Five hundred robot joint motors a year need a lid over their ring-shaped drive board, flush with the host's mounting face 6.3 mm above the body's Ø109 rim. Heights run from that rim and angles from one of six 8 x 10 bosses (corners R2) on Ø90, which must reach the host through the lid; M2 threads wait on Ø102.5 at the same angles. Under it lie two power plugs, 10 wide and 5.3 high, with mouths at radius 47.7 and ±17°, signal sockets 3.8 high with mouths at radius 50.7 from 28 to 42° and 78 to 108°, and three pairs of hot transistors, 1.3 high, at radius 39 and 215, 267 and 319°, under soft pads 2 mm thick; a turning tube of bore 50 ends at 4.1, and the air reaches 50 °C.

The transistors need a metal path for their heat, so the lid is 6061 aluminium: a turned ring, milled on both sides and anodised black.

Its general wall is 1.8, which puts the ceiling at 4.5, clear of the signal sockets and the tube. The power plugs are taller, so pockets to 5.5 give them 0.2 of room and leave a wall of 0.8. Three lands reach down to 2.85 and squeeze each pad from 2 to 1.55, which holds it in contact. Above them, 21 grooves, 1 wide and 1 deep, add surface where the host leaves the face open to the air.

Windows with 0.1 of play a side fit over the bosses and locate the lid, so it needs no spigot. The M2 heads sink 2.1 and stay below the host's face. Four notches in the rim open the ports: two to radius 47.5 for power and two to radius 49 for signals. The centre opening is Ø50.4, so it does not narrow the cable bore.

The model, in CadQuery:

```python
"""Cover."""

from math import cos, radians, sin
import cadquery as cq

OUTER_D = 109
COVER_T = 6.3
SEAM_EDGE = 0.15
BOSSES, BOSS_PCD = 6, 90
BOSS_W, BOSS_L, BOSS_R, WINDOW_PLAY = 8, 10, 2, 0.1
COVER_SCREW_PCD, RECESS_W, RECESS_DEPTH = 102.5, 4.2, 2.1
M2_CLEAR = 2.2
COVER_WALL, COVER_EDGE, OPENING_D, NOTCH_R = 1.8, 0.4, 50.4, 0.8
ROOM_D = 98.6
POWER_ANGLES, POWER_FROM, POWER_TO, POWER_FLOOR, SIGNAL_FLOOR = (17, -17), 10.5, 23.8, 47.5, 49
NOTCHES = [  # from, to, radius of the floor
    (POWER_FROM, POWER_TO, POWER_FLOOR), (-POWER_TO, -POWER_FROM, POWER_FLOOR), (27, 43.5, SIGNAL_FLOOR), (77, 113, SIGNAL_FLOOR)]
GROOVE_W, GROOVE_DEPTH, GROOVE_PITCH = 1, 1, 2
GROOVE_FIELDS = [  # slant, distance of the first groove from the axis, and each groove's two ends along the slant
    (-45, 32, [(-7.4, 5.2), (-14.4, 5.2), (-17, 5.2), (-17, 5.2), (-17, 5.2), (-17, 2.6), (-17, -4.3)]),
    (20, 29, [(-25.1, -11.2), (-25.8, -5.6), (-26.6, -3.5), (-27.3, -4.2), (-28, -4.9), (-25.7, -5.7), (-20, -6.4)]),
    (30, 30.5, [(-4.5, 17.3), (-4.5, 19.3), (-4.5, 21.2), (-4.5, 22.8), (-4.5, 21.2), (7, 19.1), (13.4, 17.1)]),
]
RELIEF_AT, RELIEF_L, RELIEF_W, RELIEF_R, RELIEF_Z = 43.2, 11.6, 10.8, 1.6, 5.5  # room over the power plugs
HEAT_LAND_W, HEAT_LAND_L, HEAT_LAND_R = 7, 12.5, 1.5
BOARD_Z = 0.3  # its top stands above the base's rim, so that a cable's XT30, 5.2 thick, passes over the rim
BRIDGE_ANGLES = (215, 267, 319)
FET_AT = 39
FET_T = 1
HEAT_PAD_T = 2
HEAT_PAD_SQUEEZE = 0.45
HEAT_LAND_Z = BOARD_Z + FET_T + HEAT_PAD_T - HEAT_PAD_SQUEEZE


def polar(radius, angle):
    return radius * cos(radians(angle)), radius * sin(radians(angle))


def station(radius, angle, z=0):
    """A place on a circle about the axis, with its x pointing outward."""
    return cq.Location((*polar(radius, angle), z), (0, 0, angle))


def cover_outline():
    notches = sorted(NOTCHES)
    first = notches[0][0]
    following = [start for start, _, _ in notches[1:]] + [first + 360]
    outline = cq.Workplane("XY").moveTo(*polar(OUTER_D / 2, first))
    for (start, end, floor), after in zip(notches, following):
        outline = (
            outline.lineTo(*polar(floor, start))
            .threePointArc(polar(floor, (start + end) / 2), polar(floor, end))
            .lineTo(*polar(OUTER_D / 2, end))
            .threePointArc(polar(OUTER_D / 2, (end + after) / 2), polar(OUTER_D / 2, after))
        )
    return outline.close()


def heat_lands():
    return (
        cq.Workplane("XY", origin=(0, 0, HEAT_LAND_Z))
        .pushPoints([station(FET_AT, a) for a in BRIDGE_ANGLES])
        .rect(HEAT_LAND_W, HEAT_LAND_L)
        .extrude(COVER_T - HEAT_LAND_Z)
        .edges("|Z").fillet(HEAT_LAND_R)
    )


cover = (
    cover_outline().extrude(COVER_T)
    .edges("|Z").fillet(NOTCH_R)
    .faces(">Z").edges().chamfer(COVER_EDGE)
)
cover = (
    cover.cut(cq.Workplane("XY").circle(OPENING_D / 2).extrude(COVER_T))
    .edges(cq.selectors.NearestToPointSelector((0, 0, COVER_T))).chamfer(SEAM_EDGE)
)

# room for the board's parts
room = cq.Workplane("XY").circle(ROOM_D / 2).extrude(COVER_T - COVER_WALL).cut(heat_lands())
cover = cover.cut(room)

reliefs = (
    cq.Workplane("XY")
    .pushPoints([station(RELIEF_AT, a) for a in POWER_ANGLES])
    .rect(RELIEF_L, RELIEF_W)
    .extrude(RELIEF_Z)
    .edges("|Z").fillet(RELIEF_R)
)
cover = cover.cut(reliefs)

# windows and screw holes
windows = (
    cq.Workplane("XY")
    .polarArray(BOSS_PCD / 2, 0, 360, BOSSES)
    .rect(BOSS_W + 2 * WINDOW_PLAY, BOSS_L + 2 * WINDOW_PLAY)
    .extrude(COVER_T)
    .edges("|Z").fillet(BOSS_R + WINDOW_PLAY)
)
screw_holes = (
    cq.Workplane("XY")
    .polarArray(COVER_SCREW_PCD / 2, 0, 360, BOSSES)
    .circle(M2_CLEAR / 2)
    .extrude(COVER_T)
)
recesses = (
    cq.Workplane("XY", origin=(0, 0, COVER_T))
    .polarArray((BOSS_PCD + COVER_SCREW_PCD) / 4, 0, 360, BOSSES)
    .slot2D((COVER_SCREW_PCD - BOSS_PCD) / 2 + RECESS_W, RECESS_W)
    .extrude(-RECESS_DEPTH)
)
cover = cover.cut(windows).cut(screw_holes).cut(recesses)

# cooling grooves over the three half bridges
for slant, first, grooves in GROOVE_FIELDS:
    for k, (start, end) in enumerate(grooves):
        groove = (
            cq.Workplane("XY", origin=(0, 0, COVER_T))
            .transformed(rotate=(0, 0, slant))
            .center((start + end) / 2, -first - k * GROOVE_PITCH)
            .slot2D(end - start + GROOVE_W, GROOVE_W)
            .extrude(-GROOVE_DEPTH)
        )
        cover = cover.cut(groove)

result = cover
```
